Design the seat for one of two profile rails on top of a robot's welded beam. The beam is a steel box tube 180 mm wide with a 6 mm wall, and its top is flat to within 12 mm of each edge. The rail is 23 mm wide and 2,400 mm long, its middle lies 66 mm from the beam's centre line, and it takes M6 screws every 60 mm, starting 30 mm from its end. Its ball blocks are 48 mm wide, and their undersides run 5.5 mm above the rail's foot. The rail must be straight and parallel to its partner after the beam has been welded. In a crash a block pulls upward with about 5 kN. With two to a robot, 300 are needed a year.

A drawn tube is not straight enough for a ball rail, and milling the seat into its 6 mm wall would thin it. So a flat S235 bar, 30 x 8 mm, is sawn to the rail's length and welded on. Only then are both seats and shoulders milled in one set-up, which makes the rails parallel whatever the welding did.

The seat is milled down to 4 mm. What remains on the inner side is a shoulder 6.5 mm wide and 4 mm high, against which the rail is pushed. It passes 1.5 mm under the ball blocks. The outer edge lies where the tube's corner radius begins, so the whole bar rests on flat steel.

The 40 M6 threads go through the strip and the wall below. Together they give 10 mm of thread, enough for the full proof load of a class 8.8 M6 screw, about 11.6 kN, so even one screw can take the 5 kN.

The part in CadQuery (millimetres):

```python
"""Rail strip."""

import cadquery as cq

RAIL_PITCH = 60

# A profile rail, ISO 12090-1
RAIL_W = 23
SCREW = 6

BEAM_W = 180
BEAM_R = 12
BEAM_BACK = -BEAM_W / 2
X_RAIL_X = 66
X_RAIL_L = 2400
STRIP_W, STRIP_H, STRIP_T = 30, 8, 4  # a flat bar under each rail; its seat and shoulder are milled once the beam is welded

STRIP_Y = X_RAIL_X + BEAM_BACK + BEAM_R  # from the rail's middle; its outer edge lies where the beam's corner begins
HOLE_COUNT = round(X_RAIL_L / RAIL_PITCH + 0.2)

result = (
    cq.Workplane("YZ")
    .polyline([
        (STRIP_Y, 0),
        (STRIP_Y + STRIP_W, 0),
        (STRIP_Y + STRIP_W, STRIP_H),
        (RAIL_W / 2, STRIP_H),
        (RAIL_W / 2, STRIP_T),
        (STRIP_Y, STRIP_T),
    ])
    .close()
    .extrude(X_RAIL_L / 2, both=True)
    .copyWorkplane(cq.Workplane("XY"))
    .rarray(RAIL_PITCH, 1, HOLE_COUNT, 1)
    .circle(SCREW / 2)
    .cutBlind(STRIP_T)
)
```
